Compressed air in a small filter flows inwards through this part, which must stop grit above 50 µm. Heights count down from the underside of the hub above it.

- Hub: flat ring, 13.6 to 17.4 mm in diameter, against which the part must close. Inside it, three ribs reach down 1.2 mm and 13.6 mm across, to centre the part.
- Post: 10 mm diameter, hanging 13 mm down the middle. Clean air rises round it.
- Baffle: its 9 mm neck presses up at 16 mm, round a 7 mm threaded stalk that screws into the post.
- Bowl: about 27 mm inside; the space round the part must stay open for swirling air.
- Flow: 400 l/min of free air at 0.6 MPa.
- Clogged, it may see 1.0 MPa from outside.
- Users take it out and wash it. Water and oil present, 5 to 50 °C.
- 200,000 a year.

A washable filter that may clog needs stiff, rustproof pores. Bronze powder, lightly pressed and sintered, gives about 40 µm, below the 50 µm limit, and the shape comes straight from the press.

I make it a cup, open upwards, so that one part is both filter wall and floor. Its rim closes on the hub and the baffle's neck presses on its floor, so no gasket is needed. The 7.4 mm hole passes the stalk, and the 9 mm neck covers it.

The outside is 19 mm, which leaves about 4 mm to the bowl for the swirl. The side then offers π × 19 × 16 = 955 mm². At 0.6 MPa, 400 l/min shrinks to about 1 l/s, so the air enters at only 1 m/s. The 14 mm bore fits over the ribs and leaves 2 mm round the post.

Wall and floor are both 2.5 mm. Fully clogged, the wall bears 1.0 × 19/(2 × 2.5) = 3.8 MPa in compression. The floor has it harder, as it bends inwards across the 14 mm bore. Taken as a flat ring free to tilt at its outer edge (plate factor 1.36 for this hole), it sees about 1.36 × 1.0 × 7²/2.5² = 11 MPa of tension at the edge of the hole. The baffle's neck adds to this: the pressure on the hole it covers, 1.0 × π × 3.7² = 43 N, pushes it up against the floor. Taken at the edge of the hole (plate factor 1.43), that is up to 1.43 × 43/2.5² = 10 MPa more, 21 MPa in all. The sintered bronze must therefore offer at least 42 MPa in bending, twice that. All walls are straight, so the cup leaves the press tool freely.

The part in build123d (millimetres):

```python
"""Filter element. Heights here count up from the underside of its floor, which lies 16 mm below the hub."""

from build123d import *

ELEMENT_D = 19
ELEMENT_H = 16
ELEMENT_WALL = 2.5
ELEMENT_HOLE = 7.4
CUT = Mode.SUBTRACT


def rod(d, z0, z1, at=(0, 0), on=Plane.XY, taper=0, mode=Mode.ADD):
    """A round of diameter d at height z0 that runs to z1, narrowing by the taper."""
    with BuildSketch(on.offset(z0)) as circle:
        with Locations(at):
            Circle(d / 2)
    extrude(circle.sketch, z1 - z0, taper=taper, mode=mode)


def bore(*sizes, **place):
    rod(*sizes, **place, mode=CUT)


with BuildPart() as element:
    rod(ELEMENT_D, 0, ELEMENT_H)
    bore(ELEMENT_D - 2 * ELEMENT_WALL, ELEMENT_WALL, ELEMENT_H)
    bore(ELEMENT_HOLE, 0, ELEMENT_WALL)

result = element.part
```
